A hand-driven roller slide's moving half carries a deck, on M6 screws at (±25, ±25) mm, or a second slide turned 90 degrees, on M6 screws at (0, ±25) and 4 mm dowels at (0, ±40); screws enter 7.5 mm. From its top face's centre, x being the travel, two 100 mm rails have backs at y = ±26, tops 8.5 mm down and M3 screws at y = ±29.5, x = ±12.5 and ±37.5; the base's sides lie 8.5 mm down, its floor 17 mm, and a central 4 mm pin, 5 mm high, stops travel at ±14. Two 7 mm springs run at y = ±16, 12.5 mm down, anchored at x = 45 or -45 by M4 pins whose 6 mm heads, 2 mm high, sink into the top, 10.5 mm screw heads pass at (±25, 0), a side block seated at y = 50 on M3 screws at x = 5.5 and 31.5 or mirrored, 4 mm down, brings 250 N, 223 N rests on top, and we build 200 yearly, for knobs at either end.

Everything here is placed from two rails, so the carriage is milled from 6061-T6 bar with both rail seats and shoulders cut in one set-up. It is black anodised.

- **Section:** a core 52 mm wide fits between the rails and stops 0.5 mm above the base's floor. Flanges 8 mm thick reach out over the base's sides, also with 0.5 mm of air.
- **Deck and slide screws:** the M6 holes go right through. Screws 7.5 mm deep end 1 mm above the rails.
- **Springs:** each lies in an arched groove 8 mm wide and 8.5 mm deep.
- **Stop:** a closed slot, 32 x 5 mm, lets the 4 mm pin travel 14 mm each way.
- **Key:** 11.1 mm holes at (±25, 0) pass the screw heads below.
- **Either hand:** there are anchor threads at all four spring ends and two pairs of M3 threads in the side, so one part suits a knob at either end.

The dowel seats are blind, 5 mm deep.

The part in OpenSCAD (millimetres):

```openscad
// Slide carriage. z = 0 is the underside of the slide's base, so the top face lies at z = 25 and the core's underside at 8.5.

$fn = 96;

GRID = 25;
M3 = 3;
M4 = 4;
M6 = 6;
CBORE_M6 = 11.1;
PRESS = -0.03;
SLIDE_W = 100;
SLIDE_H = 25;
TRAVEL = 25.4;
GAP = 0.5;
OVERRUN = 1.3;  // the hard stops lie beyond the screw's stroke, so that centred slides keep its thrust off them
TRACK_Y = 35;
TRACK_Z = SLIDE_H / 2;
DOWEL_D = 4;
DOWEL_L = 10;
DOWEL_AT = 40;
STOP_SLOT_W = 5;
STOP_SLOT_DEEP = 5;
ANCHOR_X = 45;
ANCHOR_CBORE = 6.5;
ANCHOR_CBORE_DEEP = 2.3;
SPRING_Y = 16;
GROOVE_W = 8;
SLIDE_TAP = 10;
RAIL_H = 8;
PAIR_W = 18;
RAIL_HOLE_Y = 3.5;
RAIL_PITCH = 25;
BLOCK_U = -18.5;
BLOCK_HOLES = [26, 17];
HALF = SLIDE_W / 2;
STROKE = TRAVEL / 2;
HARD_STOP = STROKE + OVERRUN;
RAIL_LOW = TRACK_Z - RAIL_H / 2;
RAIL_TOP = TRACK_Z + RAIL_H / 2;
INNER_Y = TRACK_Y - PAIR_W / 2;
FLANGE_Z = RAIL_TOP + GAP;
SIGNS = [-1, 1];
CORNERS = [for (a = SIGNS, b = SIGNS) [a * GRID, b * GRID]];
ALONG = [for (s = SIGNS) [s * GRID, 0]];
ACROSS = [for (s = SIGNS) [0, s * GRID]];
RAIL_X = [for (i = [0:3]) (i - 1.5) * RAIL_PITCH];
CARRIAGE_RAIL_HOLES = [for (s = SIGNS, x = RAIL_X) [x, s * (INNER_Y + RAIL_HOLE_Y)]];
ANCHOR_HOLES = [for (a = SIGNS, b = SIGNS) [a * ANCHOR_X, b * SPRING_Y]];
CARRIAGE_DOWELS = [for (s = SIGNS) [0, s * DOWEL_AT]];
CARRIAGE_SIDE_X = [for (s = SIGNS, a = SIGNS) s * BLOCK_U + a * BLOCK_HOLES[0] / 2];
BLOCK_Z = [for (s = SIGNS) TRACK_Z + s * BLOCK_HOLES[1] / 2];
EPS = 0.01;

module on(z, points) {
    for (p = points) translate([p[0], p[1], z]) children();
}

// Places (x, z) on an upright face at y, which looks along +Y.
module beside(y, points) {
    for (p = points) translate([p[0], y, p[1]]) rotate([-90, 0, 0]) children();
}

// A hole that goes in from the current place.
module bore(d, deep) {
    translate([0, 0, -deep]) cylinder(d = d, h = deep + EPS);
}

module slot(length, width) {
    hull()
        for (s = SIGNS) translate([s * (length - width) / 2, 0]) circle(d = width);
}

module half_profile() {
    difference() {
        polygon([
            [0, RAIL_LOW], [INNER_Y, RAIL_LOW], [INNER_Y, RAIL_TOP], [TRACK_Y, RAIL_TOP],
            [TRACK_Y, FLANGE_Z], [HALF, FLANGE_Z], [HALF, SLIDE_H], [0, SLIDE_H]
        ]);
        // arched groove for a spring
        translate([SPRING_Y, RAIL_LOW]) rotate(90) slot(2 * (FLANGE_Z - RAIL_LOW), GROOVE_W);
    }
}

module follower_carriage() {
    difference() {
        rotate([90, 0, 90])
            linear_extrude(height = SLIDE_W, center = true)
                union() {
                    half_profile();
                    mirror([1, 0]) half_profile();
                }
        // the ends of this slot are the hard stops
        translate([0, 0, RAIL_LOW - EPS])
            linear_extrude(height = STOP_SLOT_DEEP + EPS)
                slot(2 * HARD_STOP + DOWEL_D, STOP_SLOT_W);
        on(SLIDE_H, concat(CORNERS, ACROSS)) bore(M6, SLIDE_H);
        on(SLIDE_H, ALONG) bore(CBORE_M6, SLIDE_H);
        on(SLIDE_H, CARRIAGE_RAIL_HOLES) bore(M3, SLIDE_H);
        on(SLIDE_H, CARRIAGE_DOWELS) bore(DOWEL_D + PRESS, DOWEL_L / 2);
    }
}

difference() {
    follower_carriage();
    on(SLIDE_H, ANCHOR_HOLES) {
        bore(M4, SLIDE_H);
        bore(ANCHOR_CBORE, ANCHOR_CBORE_DEEP);
    }
    beside(HALF, [for (x = CARRIAGE_SIDE_X) [x, BLOCK_Z[1]]]) bore(M3, SLIDE_TAP);
}
```
